A fitter on a ladder turns a fuse switch with this handle: level at OFF, a quarter turn down to ON. It also houses a padlock hasp. Datum: turning axis on the front wall's outer face, x along the grip, z outward, in mm.

- Drive: zinc hexagon, 12 across flats, 0.8° taper, z −16.3 to −1.8. An M4 screw enters from below at z −8.
- Bezel: bore 18.2 at z 3, 18.5 at z 17; face at z 17.
- Hasp: 4 thick, on a 3 mm cross pin at x −2, z 30.5. Its nose swings back through the hub between x −28 and −15. Its finger tab, 27 wide, lies across the grip's front from x 44.5 to 54, z 35.7 to 38.2.
- Hasp spring: 5.5 diameter at x −11, foot at z 18.7.
- Cap: closes the hub's front up to x 44; screwed on from behind at x 9, y ±9, seats at z 27.5.
- Load: 4.5 N m; hand centred at x 80.
- Reach: 140 from the axis.
- 3,000 a year, one mould slide at most.

Grip, hub floor and drive spigot are one moulding in glass-filled polyamide, so the hand's torque crosses no joint before the hexagon. The hub is open at the front, which lets spring and hasp drop in before the cap goes on.

- **Grip:** it ends 113 mm from the axis, so a hand centred at 80 mm has grip on both sides. Its back stands 28.5 mm off the wall there, for the fingers.
- **Spigot:** 18 mm at the hub, with a hexagon socket 15 mm deep. Even with all the torque at the socket's mouth, the torsion is 16 × 17.4 × 4500 / (π × (17.4⁴ − 14⁴)) = 7.5 MPa, and about four times that at the screw hole's edge.
- **Ribs:** two, 3 mm thick, tie grip to spigot. The hasp runs in the 4.6 mm between them.
- **Coring:** three pockets from behind leave a 2.5 mm front face, so the thick grip doesn't sink.

The pin hole and the screw hole run across the mould's opening. I drill both in a jig, and the mould needs no slide.

CAD program (CadQuery, mm):

```python
"""Handle."""

import math

import cadquery as cq

SIDES = (-1, 1)
HUB_R = 31
HUB_Z = 17.3
FACE_Z, GRIP_L, SCOOP_AXIS = 38.5, 113, (30, 130, 0)
HASP_HEAD = 44.5
HASP_END = 54
GRIP_EDGE = [(13, -27), (22, -22.6), (31, -17.6), (HASP_HEAD, -14.5), (65, -15.6), (85, -16.5), (GRIP_L - 5, -16.3)]
GRIP_BACK = [(HUB_R + 1, HUB_Z), (HASP_END, 25.5), (80, 28.5), (GRIP_L + 20, 29.5)]
CORE_PITCH, CORE_WIDTHS = 17.5, (24.5, 26.5, 26)
NECK_ROOM = [(x, s * y) for s in SIDES for x, y in [(8, 27), (22, 20), (31, 15), (HASP_HEAD - 2.5, 11.5)][::-s]]
HUB_FLOOR, FLOOR_L, CAP_SEAT = 19.8, 54, 27.5
SPIGOT = 18
SPIGOT_END = -16
KEEPER_Z = -8
KEEPER_HOLE = 4.2
PIVOT = (-2, 30.5)
HASP_SPRING_X = -11
HASP_SEATS = (18.7, 28)
CAP_SCREWS = [(9, s * 9) for s in SIDES]
WALL = 2.5
PIN = 3
HEXAGON = 12
HASP_SPRING = (0.65, 5.5, 5, 11.5, HASP_SEATS[1] - HASP_SEATS[0])


def rect(x0, y0, x1, y1):
    return [(x0, y0), (x1, y0), (x1, y1), (x0, y1)]


def centred(x, y, w, h):
    return rect(x - w / 2, y - h / 2, x + w / 2, y + h / 2)


def raised(sketch, z0, z1, draft=0):
    """Extrudes a sketch from z0 to z1, narrowing by the draft."""
    solid = cq.Workplane("XY").placeSketch(sketch).extrude(abs(z1 - z0), taper=draft)
    if z1 < z0:
        solid = solid.mirror("XY")
    return solid.translate((0, 0, z0))


def pad(points, z0, z1, r=0, draft=0):
    """A boss or pocket with this outline and corner radius."""
    sketch = cq.Sketch().polygon([*points, points[0]])
    if r:
        sketch = sketch.vertices().fillet(r).reset()
    return raised(sketch, z0, z1, draft)


def pegs(places, d, z0, z1, draft=0):
    """Round bosses or holes."""
    return raised(cq.Sketch().push(places).circle(d / 2).reset(), z0, z1, draft)


def across(points, reach):
    """A block with this side view, reaching equally far to either side."""
    return cq.Workplane("XZ").polyline(points).close().extrude(reach, both=True)


def grip_outline(r):
    """The grip's plan, with corners of radius r where its sides meet the rounded end."""
    side = cq.Edge.makeSpline([cq.Vector(x, y) for x, y in GRIP_EDGE])
    x, y = GRIP_EDGE[-1]
    end_r = (y**2 + (GRIP_L - x) ** 2) / (2 * (GRIP_L - x))
    end_centre = cq.Vector(GRIP_L - end_r, 0)

    def corner_centre(d):
        tangent = side.tangentAt(d).normalized()
        return side.positionAt(d) + cq.Vector(-tangent.y, tangent.x) * r

    low, high = 0.8, 1.0  # the corner touches the side somewhere between these fractions of its length
    for _ in range(40):
        d = (low + high) / 2
        if (corner_centre(d) - end_centre).Length < end_r - r:
            low = d
        else:
            high = d

    centre, start = corner_centre(d), side.positionAt(d)
    end = end_centre + (centre - end_centre).normalized() * end_r
    middle = centre + (start + end - centre * 2).normalized() * r
    side = side.trim(side.paramAt(0), side.paramAt(d))
    corner = cq.Edge.makeThreePointArc(start, middle, end)
    tip = cq.Edge.makeThreePointArc(end, cq.Vector(GRIP_L, 0), cq.Vector(end.x, -end.y))
    x, y = GRIP_EDGE[0]
    root = cq.Wire.makePolygon([cq.Vector(*point) for point in [(x, -y), (3, 3), (3, -3), (x, y)]])
    return cq.Wire.assembleEdges([side, corner, tip, corner.mirror("XZ"), side.mirror("XZ"), *root.Edges()])


def handle_form():
    """The pistol handle's outside."""
    crown, rim = (15, FACE_Z), (26, FACE_Z - 5)
    scoop = [(29, HUB_Z + 0.9), (16.5, 25), (10, FACE_Z + 1)]  # a land at the rim
    hub = (  # domed hub
        cq.Workplane("XZ")
        .moveTo(*crown)
        .radiusArc(rim, 18)
        .lineTo(HUB_R, HUB_Z)
        .lineTo(0, HUB_Z)
        .lineTo(0, FACE_Z)
        .close()
        .revolve(360, (0, 0, 0), (0, 1, 0))
    )
    grip = (
        raised(cq.Sketch().face(grip_outline(4.5)), HUB_Z, FACE_Z, 2)
        .edges(cq.selectors.BoxSelector((25, -40, FACE_Z - 0.1), (GRIP_L, 40, FACE_Z + 0.1)))
        .fillet(2.5)
    )
    cutter = (  # a finger scoop on either side
        cq.Workplane("YZ", origin=(SCOOP_AXIS[0], 0, 0))
        .moveTo(*scoop[0])
        .threePointArc(scoop[1], scoop[2])
        .lineTo(29, FACE_Z + 1)
        .close()
        .revolve(360, (SCOOP_AXIS[1], 0, 0), (SCOOP_AXIS[1], 1, 0))
    )
    return hub.union(grip).cut(cutter).cut(cutter.mirror("XZ"))


def cap_seam(gap):
    """The seam between cap and grip, seen from the side."""
    return [(13 + gap, HUB_Z), (13.1 + gap, HUB_Z + 1 - gap), (37.5 + gap, 24.5 - gap), (HASP_HEAD - 0.4 + gap, FACE_Z - 4 - gap), (HASP_HEAD - 0.6 + gap, FACE_Z + 4)]


def handle_moulding():
    body = (
        handle_form()
        .cut(across([*cap_seam(0.3), (-40, FACE_Z), (-40, HUB_Z)], 40))
        .cut(across([(HUB_R, FACE_Z - 4.5), (HASP_END + 0.2, FACE_Z - 4.5), (HASP_END + 0.3, FACE_Z), (HUB_R, FACE_Z)], 20))
    )
    # room for the hasp
    room = pad(NECK_ROOM, FACE_Z, HUB_Z, r=1, draft=0.6).cut(
        across([(-40, 0), (-40, HUB_FLOOR), *((x, z + WALL) for x, z in GRIP_BACK), (GRIP_L, 0)], 40)
    )
    # under the cap
    floor = pegs([(0, 0)], 2 * (HUB_R - 3), HUB_Z, HUB_FLOOR).intersect(cq.Workplane("XY").box(FLOOR_L, 32, 100))
    body = body.cut(room).union(floor)
    for s in SIDES:  # ribs that tie the grip to the spigot
        body = body.union(pad(centred(HASP_HEAD / 2, s * 3.8, HASP_HEAD - 1, 3), HUB_FLOOR, 30, draft=0.6))
    body = body.cut(across([*GRIP_BACK, (GRIP_L + 20, HUB_Z)], 20))
    for k, width in enumerate(CORE_WIDTHS):  # the grip is cored from behind
        core = pad(centred(HASP_END + 11 + k * CORE_PITCH, 0, CORE_PITCH - 1.5, width), 22, FACE_Z - WALL, r=2, draft=1)
        body = body.cut(core.faces(">Z").edges().fillet(0.8))
    body = body.cut(pad(rect(HASP_HEAD, -11.5, HASP_END + 8, 11.5), 20, FACE_Z - 7.5, r=3, draft=1))
    hexagon = (
        cq.Workplane("XY", origin=(0, 0, SPIGOT_END))
        .polygon(6, (HEXAGON + 0.12) / math.cos(math.pi / 6))
        .extrude(-1 - SPIGOT_END, taper=0.8)
    )
    body = (
        body.union(pegs([(0, 0)], SPIGOT, HUB_Z, SPIGOT_END, draft=0.5))
        .cut(hexagon)
        .cut(pegs([(0, 0)], HEXAGON - 1.5, -1, HUB_Z, draft=0.5))
    )
    for s in SIDES:
        body = body.union(pad(centred(PIVOT[0], s * 4.1, 8, 3.8), HUB_FLOOR, PIVOT[1] + 3.6, r=1, draft=0.6))
    return (
        body.cut(pad(rect(-HUB_R, -2.4, -14.6, 2.4), HUB_Z, HUB_FLOOR))
        .cut(pegs([(HASP_SPRING_X, 0)], HASP_SPRING[1] + 0.3, HASP_SEATS[0], HUB_FLOOR))
        .union(pegs(CAP_SCREWS, 9.2, HUB_FLOOR, CAP_SEAT, draft=1))
        .cut(pegs(CAP_SCREWS, 6.2, HUB_Z, CAP_SEAT - 2, draft=1))
        .cut(pegs(CAP_SCREWS, 3.2, CAP_SEAT - 2, CAP_SEAT))
    )


# holes for the hasp pin and for the screw that keeps the handle captive
result = (
    handle_moulding()
    .cut(cq.Workplane("XZ").moveTo(*PIVOT).circle((PIN - 0.05) / 2).extrude(7, both=True))
    .cut(cq.Workplane("XZ").moveTo(0, KEEPER_Z).circle(KEEPER_HOLE / 2).extrude(SPIGOT))
)
```
